In a blood analyzer, one motor pushes three plungers into this syringe body: diluent, 12 mm thick, on the centreline, and two lyses, 6 mm, 15.5 mm to either side. Their tips travel from 6.5 to 46.5 mm behind the entry face.

Each plunger runs in a PTFE bush, flush with that face. Its rim is 2.5 mm thick and 17 (lyse 11) mm across, tapering at 20° to 16 (10). Behind the rim, a lip 13.5 (7.5) mm across and 2 mm long carries an O-ring of 1.5 mm cord, which needs a sixth of squeeze. A gland plate holds the bushes by four M3 screws on a 12 x 45 mm pattern.

Each liquid leaves through an M5 hose barb at the far end. Diluent also meets an M5 pressure sensor on a broad side. Service must be able to see bubbles. Pressure reaches 2 bar. Quantity: 2,000 a year.

Bubbles must show, so the body is clear acrylic, 20 x 52 x 60 mm, squared from plate and bored from both ends.

The seals sit at the mouth and the plungers never touch the bores behind them. Those bores are 12.9 and 6.9 mm wide, 0.45 mm clear all round, and need no fine finish to seal. They do need polishing after boring: the tool leaves acrylic matt, and small bubbles would be hard to see through it. At 48 mm deep they leave 1.5 mm beyond the tips.

The diluent O-ring is 16.5 mm across. It drops free into a 17 mm mouth, and a 20° lead-in with a rounded edge closes it into a 16 mm seat. There (16 - 13.5) / 2 = 1.25 mm is left for a 1.5 mm cord, the sixth asked for. The lyse pockets have the same steps.

Between the mouths 1.5 mm of acrylic remains. The thinnest wall under pressure is 2 mm, beside the diluent seat: 0.2 MPa x 8 / 2 = 0.8 MPa, little for acrylic. The sensor's port joins the diluent passage 52 mm from the face, behind the bore.

The model, in build123d:

```python
"""Lyse block."""

import math
from build123d import *

RIGHT = (1, 0, 0)
DOWN = (0, 0, -1)
CUT = Mode.SUBTRACT
PITCH = {2: 0.4, 2.5: 0.45, 3: 0.5, 4: 0.7, 5: 0.8}


def tan(degrees):
    return math.tan(math.radians(degrees))


def seats(way, *points):
    """Places for screws, nuts and fittings: +z points the way that the head faces."""
    return [Location(Plane(origin=p, z_dir=way)) for p in points]


def sunk(places, depth):
    return [p * Pos(0, 0, -depth) for p in places]


PLATE = 2
PLUNGER_Y = 15.5
GLAND, BARREL, BORE_DEEP, CORD, FLUSH_Z = 1.5, (20, 52, 60), 48, 1.5, 26
GUIDE, SEAL_LIP = (2.5, 2.5), (0.75, 2.1)  # wall and length of the two steps of a plunger's bush
SEAL_SEAT, LEAD_IN, LEAD_IN_R = SEAL_LIP[0] + CORD * 5 / 6, 20, 1  # the seat squeezes its O-ring by a sixth; angle and edge radius of its lead-in, to ISO 3601-2
LEAD_IN_Z = GUIDE[1] - (GUIDE[0] - SEAL_SEAT) / tan(LEAD_IN)
DILUENT_D = 12
LYSE_D = 6
LYSE_BORES = [(0, DILUENT_D), (-PLUNGER_Y, LYSE_D), (PLUNGER_Y, LYSE_D)]
BARREL_SCREWS = seats(DOWN, *[(x, y, -GLAND - PLATE) for x in (-6, 6) for y in (-22.5, 22.5)])
FLUSH_PORT, GAUGE_PORT = seats(RIGHT, (BARREL[0] / 2, 0, FLUSH_Z), (BARREL[0] / 2, 0, BORE_DEEP + 4))


def block(x0, x1, y0, y1, z0, z1, mode=Mode.ADD):
    with Locations(((x0 + x1) / 2, (y0 + y1) / 2, (z0 + z1) / 2)):
        Box(abs(x1 - x0), abs(y1 - y0), abs(z1 - z0), mode=mode)


def rod(d, z0, z1, places=(Pos(),), mode=Mode.ADD):
    with Locations(*[p * Pos(0, 0, (z0 + z1) / 2) for p in places]):
        Cylinder(d / 2, abs(z1 - z0), mode=mode)


def tapped(places, m, depth):
    rod(m, -depth, 0, places, CUT)
    rod(m - PITCH[m], -depth - 1.5, 0, places, CUT)


def outline(y, corners):
    """A face square to y through corners (x, z, radius)."""
    with BuildSketch() as shape:
        Polygon(*[c[:2] for c in corners], align=None)
        for x, z, r in corners:
            if r > 0:
                fillet(shape.vertices().sort_by_distance((x, z, 0))[0], r)
    return Plane.XZ.offset(-y) * shape.face()


def port(places, reach):
    """An M5 port for the pressure sensor, and its passage."""
    tapped(places, 5, 5)
    rod(1.5, -reach, 0, places, CUT)


def seal_pocket(d):
    """The O-ring drops free through the bush's seat, and the lead-in closes it into its own."""
    wide, narrow, deep = d / 2 + GUIDE[0], d / 2 + SEAL_SEAT, GUIDE[1] + SEAL_LIP[1]
    with BuildPart() as pocket:
        revolve(outline(0, [(0, 0, 0), (wide, 0, 0), (wide, LEAD_IN_Z, 0), (narrow, GUIDE[1], LEAD_IN_R), (narrow, deep, 0), (0, deep, 0)]), Axis.Z)
    return pocket.part


bores = LYSE_BORES
side_port = GAUGE_PORT

x, y, h = BARREL
with BuildPart() as barrel:
    block(-x / 2, x / 2, -y / 2, y / 2, 0, h)
    for across, d in bores:
        at = [Pos(0, across)]
        add(at[0] * seal_pocket(d), mode=CUT)
        rod(d + min(0.9, d / 5), 0, BORE_DEEP if d > 4 else FLUSH_Z - 4, at, CUT)
        rod(5 - PITCH[5], BORE_DEEP - 1 if d > 4 else FLUSH_Z - 5, h, at, CUT)
        tapped(sunk(at, -h), 5, 5)
    port([side_port], x / 2)
    tapped(sunk(BARREL_SCREWS, GLAND + PLATE), 3, 8)

result = barrel.part
```
